Two of these carry the swinging handle and the sliding latch on the nose of a pluggable module. Take the nose's side face as datum and measure outwards, in millimetres.

- Nose: zinc, with a drilled hole 1.1 in diameter and 1.8 deep.
- Latch plate: from 0.1 to 0.6, with a slot 1.6 wide; it slides 1.5 and stops against the pin.
- Handle cheek: from 0.7 to 1.2, with a hole of 1.6; it turns 75 degrees and mustn't come off.
- Both must move freely.
- Load: 15 N across the pin, at worst all from the cheek.
- Nothing may stand more than 2.0 from the face.
- 200,000 a year.

A stepped stainless pin does all three jobs, and cold heading from 304 wire makes it without waste at 200,000 a year.

The 1.12 shank is 1.7 long and knurled, so it bites into the 1.1 hole and stops short of its bottom. The 1.5 shoulder seats on the nose and sets the length: 1.3, which leaves the cheek 0.1 of play. It runs with 0.1 of play in slot and hole.

The head is 2.4 across, so it covers the cheek's hole by 0.4 all round. At 0.45 thick it ends 1.75 from the face, inside the limit.

The shank is the weakest section. With the cheek against the head, 15 N acts 1.05 out: 15.8 / 0.138 = 114 MPa, which 304 carries.

The model, in FreeCAD:

```python
"""Pivot pin. Its shank is knurled into the shell; bail and slider run on its shoulder."""

import FreeCAD as App
import Part
from FreeCAD import Vector

BLOCK_HALF = 7.5
PIVOT_HEAD = 2.4
PIVOT_D = 1.5
PIVOT_SHANK = 1.12
PIVOT_L = 1.7
HEAD_T = 0.45
PIN_PLAY = 0.1
CHEEK_X = 8.7

PIVOT_GRIP = CHEEK_X + PIN_PLAY - BLOCK_HALF

shank = Part.makeCylinder(PIVOT_SHANK / 2, PIVOT_L, Vector(0, 0, -PIVOT_L))
shoulder = Part.makeCylinder(PIVOT_D / 2, PIVOT_GRIP)
head = Part.makeCylinder(PIVOT_HEAD / 2, HEAD_T, Vector(0, 0, PIVOT_GRIP))
pin = shank.multiFuse([shoulder, head]).removeSplitter().Solids[0]

end_edges = [
    e
    for e in pin.Edges
    if abs(e.CenterOfMass.z + PIVOT_L) < 1e-4
    or abs(e.CenterOfMass.z - PIVOT_GRIP - HEAD_T) < 1e-4
]
result = pin.makeFillet(0.2, end_edges)
Part.show(result)
```
